This spring holds a folding blade open or shut, and stops it when open. Datum: the handle's front lower corner, x toward the butt, y up from the back.

It sits in a 2.2 mm slot on two pins, 2.46 mm at (40, 2.8) and 1.96 mm at (87.5, 5). The butt runs from (95.2, 0) to (94, 15.5).

The tang turns about (5.5, 8). It bears at (8.3, 3.45) open and (2.7, 3.45) shut, and as a 5.5 mm radius between. Press it with 70 to 140 N at rest, 270 N at most in mid swing. Open, the blade's shoulder, a flat at x = 0 from y = 0.3 to 3.3, thrusts back with 670 N.

Shut, a kick lands at (20.5, 3.85), and the edge passes (40, 6.5), rising 5° toward the butt. Keep 0.5 mm off it.

At rest the back is flush with the handle. Sap and rain; 4,000 a year.

The part is a beam: fulcrum at x = 40, tail held at 87.5, arm pressing on the tang. I cut it from O1 plate by laser, harden it and temper it to 46 HRC, then grind the flanks, nose and inner edge and blacken it.

It is cut in its free shape, with the seat 0.85 mm above the resting tang. Pin play takes 0.15 mm of that. The arm deepens from 3.4 mm at the nose to 5.6 mm at the fulcrum for even stress. At an estimated 245 N in mid swing, the fulcrum section sees 245 × 34.5 × 2.8 / 29.3 = 810 MPa, against a yield near 1,250 MPa.

The 5.6 mm depth also leaves 0.9 mm under the edge. The arm is 2.1 mm thick and runs free; behind it the spring fills the slot.

The tail hole is 2.3 mm and set high, so only its lower side bears. It takes up pitch error, and all the thrust goes to the fulcrum pin.

CAD program (OpenSCAD, mm):

```openscad
// Backspring.

$fn = 96;

LENGTH = 94;
BUTT_DEPTH = 15.5;
BUTT_RAKE = 1.2;
SLOT_W = 2.2;
PIVOT = [5.5, 8];
REAR = [87.5, 5];
PIN_HOLE = 2.5;
REAR_HOLE = 2;
CENTRE = [40, 2.8];  // fulcrum of the springs, which also takes the thrust of the open stop
RISE = 5;  // degrees by which the open edge rises toward the point
TANG_T = 2.1;
TANG_HALF = 4.3;
CAM_R = 5.5;
CAM_CORNER_R = 1;
PRELOAD = 0.85;  // the spring is drawn free, as cut: open or shut, the tang bends it back by this much, less 0.15 of play at the pins
SPRING_H = 5.6;
REAR_BOSS_R = 2.8;
BLEND_R = 3;
NOSE_R = 1;
SEAT_L = 22;  // from the end of the seat the arm deepens to the fulcrum, for even stress
ARM_L = 37;  // this far it is only as thick as the tang, and runs free between the liners
TAIL_HOLE = 2.3;  // only its lower side bears on the rear pin, so it takes up errors of pitch and no thrust
NOSE_X = 0.03;  // play at the open stop, which the spring takes up by turning the blade on
SPRING_HOLES = [
    [CENTRE, PIN_HOLE],
    [[REAR[0], REAR[1] + (TAIL_HOLE - REAR_HOLE) / 2], TAIL_HOLE],
];
eps = 0.01;

corner_x = sqrt(pow(CAM_R - CAM_CORNER_R, 2) - pow(TANG_HALF - CAM_CORNER_R, 2));
corner_y = CAM_CORNER_R - TANG_HALF;
CAM_CORNER = [
    corner_x * cos(RISE) + corner_y * sin(RISE),
    corner_y * cos(RISE) - corner_x * sin(RISE),
];
SEAT_H = PIVOT[1] + CAM_CORNER[1] - CAM_CORNER_R + PRELOAD;
SHUT_SAG = PRELOAD / (CENTRE[0] - PIVOT[0] + CAM_CORNER[0]);  // slope of the bent arm

outline = [
    [NOSE_X, SHUT_SAG * CENTRE[0]],
    [CENTRE[0], 0],
    [LENGTH + BUTT_RAKE, 0],
    [LENGTH + BUTT_RAKE * (1 - SPRING_H / BUTT_DEPTH), SPRING_H],
    [CENTRE[0], SPRING_H],
    [SEAT_L, SEAT_H],
    // rounded nose
    for (i = [0 : 24])
        let (a = 90 + i * 90 / 24)
        [NOSE_X + NOSE_R + NOSE_R * cos(a), SEAT_H - NOSE_R + NOSE_R * sin(a)],
];

module boss() {
    translate(REAR) circle(r = REAR_BOSS_R);

    // hollow blends between the boss and the back of the spring
    blend_y = SPRING_H + BLEND_R;
    blend_dx = sqrt(pow(REAR_BOSS_R + BLEND_R, 2) - pow(blend_y - REAR[1], 2));
    for (side = [-1, 1]) {
        blend_x = REAR[0] + side * blend_dx;
        difference() {
            polygon([REAR, [blend_x, REAR[1]], [blend_x, blend_y]]);
            translate([blend_x, blend_y]) circle(r = BLEND_R);
        }
    }
}

module flank() {
    difference() {
        union() {
            polygon(outline);
            boss();
        }
        for (hole = SPRING_HOLES)
            translate(hole[0]) circle(d = hole[1]);
    }
}

module spring() {
    difference() {
        linear_extrude(height = SLOT_W, center = true) flank();

        // running clearance on both flanks of the arm
        for (side = [0, 1])
            mirror([0, 0, side])
                translate([-eps, -eps, TANG_T / 2])
                    cube([ARM_L + eps, SPRING_H + 2 * eps, (SLOT_W - TANG_T) / 2 + eps]);
    }
}

spring();
```
